Setters inch the bridge of a measuring machine by turning its ball screw by hand. The wheel they hold sits on a bought safety clutch at the screw's end. Design the wheel.

Distances are along the axis from the clutch's rear end, which is 2 mm in front of a flat cover.
- Clutch: collar 21 mm diameter from 0 to 8; sleeve 24.04 mm diameter from 8 to 21, to be pressed into the wheel; front collar 21 mm diameter up to 27.
- An M4 set screw at 4 mm, in the rear collar, must be reached from the side.
- The wheel is pulled 3 mm forward to engage.
- A plastic disc, 75 mm diameter and 3 mm thick, closes the front.
- Turning takes up to 0.5 N m.
- The cover ends 56 mm to the right of the axis, and the wheel should not stick out there; fingers need room behind the rim.
- 120 a year.

At 88 mm diameter, 0.5 N m needs 0.5/0.044 = 11 N at the rim, easy for fine inching, and the wheel stays 12 mm inside the cover's right edge.

A hub of 30 mm diameter and 12 mm length holds the rim 14 mm off the cover, so fingertips can hook behind it and pull. The whole wheel is 32 mm long.

The 24 mm seat is bored 21 mm deep with a lead-in, and the sleeve is pressed to its end. From there a 22 mm hole runs on into a dish in the front, 76 mm across and 4 mm deep. The disc lies in the dish, 1 mm clear of the clutch's end. A 4.5 mm radial hole through the hub, 4 mm from its rear, lets the key reach the set screw.

Everything but that hole is round, so the wheel is turned from a sawn slug of 6061-T6 and left bare.

The part in CadQuery (millimetres):

```python
"""Handwheel."""

import cadquery as cq

CLEARANCE = {2.5: 2.9, 3: 3.4, 4: 4.5, 5: 5.5, 6: 6.6, 8: 9}  # ISO 273, medium
LEAD_IN = 0.5
HANDWHEEL = (88, 32, 3)
DISH = (76, 4)
HUB = (30, 12)
CLUTCH_D = 24
CLUTCH_COLLAR = 21
CLUTCH_Z = (8, 21)


def bore(body, side, d, length):
    """A seat with a lead-in at its mouth."""
    body = body.faces(side).workplane(origin=(0, 0, 0)).hole(d, length)
    return body.faces(side).edges(cq.selectors.RadiusNthSelector(0)).chamfer(LEAD_IN)


def hand_knob(size):
    """The wheel without its dish: hub, rim, the clutch's seat, and a way for the key to its set screw."""
    (d, long, edge), (hub, neck) = size, HUB
    body = (
        cq.Workplane("XZ")
        .lineTo(hub / 2 - LEAD_IN, 0)
        .lineTo(hub / 2, LEAD_IN)
        .lineTo(hub / 2, neck)
        .lineTo(d / 2 - 2, neck)
        .lineTo(d / 2, neck + 2)
        .lineTo(d / 2, long - edge)
        .tangentArcPoint((-edge, edge))
        .lineTo(0, long)
        .close()
        .revolve(360, (0, 0), (0, 1))
    )
    body = bore(body, "<Z", CLUTCH_D, CLUTCH_Z[1])
    body = body.cut(cq.Workplane("XY").circle((CLUTCH_COLLAR + 1) / 2).extrude(long))
    key_way = cq.Workplane("YZ", origin=(0, 0, CLUTCH_Z[0] / 2)).circle(CLEARANCE[4] / 2).extrude(hub)
    return body.cut(key_way)


result = bore(hand_knob(HANDWHEEL), ">Z", *DISH)
```
